One servo closes both jaws of a small claw. This crank sits on the servo's horn, moves one finger, and drives a partner that moves the other.

Datum is the horn's axis. The horn is 20 across, with M3 threads 3 deep, 7 from the axis, and a middle screw head 5.6 across. The finger's M3 pivot is 29.5 from the axis. The partner turns the opposite way, one to one, about a parallel axis 28.5 away. Its teeth are module 1.5, 20° pressure angle, on a pitch radius of 14.25.

With the jaws shut, the arm stands 2° outward from square to the line of centres; open, 57°. The servo stalls at 0.95 N m, of which half goes to the partner. Play at the pivot shows at the fingertips. Two a year, dry, not greased.

Arm and gear can be one flat piece, because the gear turns through only 55°. I have it laser-cut from 3 mm 5052 with its teeth, and anodised; for two a year that avoids a gear cutter.

The pitch radius of 14.25 corresponds to 19 teeth, of which seven are cut. They cover the travel with about a tooth and a half to spare at each end. The teeth are thinned for 0.4 of backlash, which absorbs the laser's edge and the coating. At stall the tooth force is 475 / 14.25 = 33 N. A tooth is 3.4 high and 2.24 thick at its root, without a fillet, so with that force at its tip, bending at the root is about 6 × 33 × 3.4 / (3 × 2.24²) = 45 MPa. 5052-H32 yields near 190.

Two 3.2 holes on the arm's line take the horn screws. An M3 × 6 through 3 mm uses the horn's full 3 mm of thread. The middle hole is 6.6, clear of the screw head. The finger's pivot is reamed to 3.05 to keep play small.

CAD program (CadQuery, mm):

```python
"""Drive crank."""

import math
import cadquery as cq

M3_CLOSE = 3.2
HEAD_D = 5.6
PATTERN_R = 7
GEAR_MODULE, GEAR_TEETH, GEAR_CUT, GEAR_FIRST, BACKLASH = 1.5, 19, 7, 62, 0.4
GEAR_Y = GEAR_MODULE * GEAR_TEETH / 2
CRANK_L = 29.5
CRANK_W = 11
THICK = 3
PIVOT_HOLE = 3.05


def polar(r, angle):
    return r * math.cos(math.radians(angle)), r * math.sin(math.radians(angle))


PATTERN = [polar(PATTERN_R, 90 * k) for k in range(4)]


def gear_tooth():
    """An involute tooth of 20 degrees on the x axis, each flank one arc."""
    pitch, tip, root = GEAR_Y, GEAR_Y + GEAR_MODULE, GEAR_Y - 1.25 * GEAR_MODULE
    base = pitch * math.cos(math.radians(20))
    involute = lambda r: math.tan(math.acos(base / r)) - math.acos(base / r)
    half = lambda r: math.degrees((math.pi * GEAR_MODULE - BACKLASH) / (4 * pitch) + involute(pitch) - involute(r))
    upper, lower = [
        [polar(r, s * half(r)) for r in (base, (base + tip) / 2, tip)] for s in (1, -1)
    ]
    tooth = (
        cq.Workplane("XY")
        .moveTo(0, 0)
        .lineTo(*upper[0])
        .threePointArc(upper[1], upper[2])
        .lineTo(*lower[2])
        .threePointArc(lower[1], lower[0])
        .close()
        .extrude(THICK)
    )
    return tooth, root


def crank(first_tooth, way, centre_hole):
    """A toothed sector with its arm along x; way: the side on which the teeth lie."""
    tooth, root = gear_tooth()
    part = cq.Workplane("XY").circle(root).extrude(THICK)
    for k in range(GEAR_CUT):
        angle = way * (first_tooth + k * 360 / GEAR_TEETH)
        part = part.union(tooth.rotate((0, 0, 0), (0, 0, 1), angle))
    arm = (
        cq.Workplane("XY")
        .moveTo(CRANK_L, CRANK_W / 2 - 0.5)
        .lineTo(0, CRANK_W / 2 + 1)
        .lineTo(0, -CRANK_W / 2 - 1)
        .lineTo(CRANK_L, 0.5 - CRANK_W / 2)
        .threePointArc((CRANK_L + CRANK_W / 2 - 0.5, 0), (CRANK_L, CRANK_W / 2 - 0.5))
        .close()
        .extrude(THICK)
    )
    return (
        part.union(arm)
        .faces(">Z")
        .workplane(origin=(0, 0, THICK))
        .pushPoints([(0, 0)])
        .hole(centre_hole)
        .pushPoints(PATTERN[::2])
        .hole(M3_CLOSE)
        .pushPoints([(CRANK_L, 0)])
        .hole(PIVOT_HOLE)
    )


result = crank(GEAR_FIRST, -1, HEAD_D + 1)
```
